A cable is wound on posts that stand on this turntable. It runs at 10 rev/s and must stop within 0.1 s; the drive's peak is 36 N m, shared with what stands on it. It turns inside a 302 mm opening. Positions are from its axis, with x along the line of the posts. Below is an 88 mm hub with a 30 mm spigot and M6 threads on a 35 mm radius at 60, 120, 240 and 300 degrees. Four 4 mm air hoses, for the cylinder and the clip, come up through the hollow spigot. On top sit an air cylinder (M3 at x -90 and -108, y ±14), a rail (M3 at x -62 and -22, y 0) and a fence (M4 at x -35 and -2, y 56). A post bar is screwed from below with M5 at x 54 and 77, y -13, and a cable clip with M4 at x 108, y ±11. Cable guides need adjustable M6 fixing at the front, y -80 to -125. Make 120 a year.

Inertia picks the material. At 294 × 12 mm an aluminium disc weighs 2.2 kg and needs 15 N m to stop in 0.1 s. The same disc in steel would need 43 N m, more than the drive has, before anything stands on it. So it is 6061 plate, milled and anodised.

The diameter leaves 4 mm all round in the 302 mm opening. Twelve millimetres takes the countersunk M6 heads flush, so nothing above has to step over them, and gives the small M3 and M4 screws deep threads in soft metal.

The 30 mm bore centres the disc on the hub's spigot and keeps the middle open. Parts fixed from below get clearance holes; those fixed from above get threads. Two parallel slots, 6.6 mm wide and 24 mm apart, take the cable guides.

The part in OpenSCAD (millimetres):

```openscad
// Disc.

$fn = 96;

eps = 0.01;

CLEAR = [[3, 3.4], [4, 4.5], [5, 5.5], [6, 6.6], [8, 9]];  // ISO 273, medium
DISC_D = 294;
DISC_T = 12;
DISC_SLOTS = [for (x = both(12)) [[x, -77], [x, -128]]];
DISC_SCREWS = [for (a = [60, 120, 240, 300]) polar(35, a)];
SPIGOT_D = 30;
POST_CYLINDER_SCREWS = grid([-90, -108], both(14));
MINI_RAIL_SCREWS = grid([-62, -22], [0]);
BAR_SCREWS = grid([54, 77], [-13]);
CLIP_AT = [108, 0];
FENCE_SCREWS = grid([-35, -2], [56]);
SMALL_GRIPPER_MOUNT = 22;
CLIP_SCREWS = grid([CLIP_AT.x], both(SMALL_GRIPPER_MOUNT / 2, CLIP_AT.y));

function grid(us, vs) = [for (u = us, v = vs) [u, v]];
function both(half, middle = 0) = [middle - half, middle + half];
function polar(radius, angle) = radius * [cos(angle), sin(angle)];
function clear(d) = lookup(d, CLEAR);

module holes(d, points) {
    for (p = points)
        translate([p.x, p.y, -DISC_T - eps])
            cylinder(d = d, h = DISC_T + 2 * eps);
}

module slots(width, lines) {
    translate([0, 0, -DISC_T - eps])
        linear_extrude(DISC_T + 2 * eps)
            for (ends = lines)
                hull()
                    for (p = ends)
                        translate(p) circle(d = width);
}

module countersunk(d, points) {
    head = 2.24 * d;
    sink = (head - clear(d)) / 2;
    holes(clear(d), points);
    for (p = points)
        translate([p.x, p.y, -sink])
            cylinder(d1 = clear(d), d2 = head + 2 * eps, h = sink + eps);
}

module disc() {
    difference() {
        translate([0, 0, -DISC_T])
            cylinder(d = DISC_D, h = DISC_T, $fn = 360);
        holes(SPIGOT_D, [[0, 0]]);
        slots(6.6, DISC_SLOTS);
        countersunk(6, DISC_SCREWS);
        holes(3, concat(POST_CYLINDER_SCREWS, MINI_RAIL_SCREWS));
        holes(4, FENCE_SCREWS);
        holes(clear(4), CLIP_SCREWS);
        holes(clear(5), BAR_SCREWS);
    }
}

disc();
```
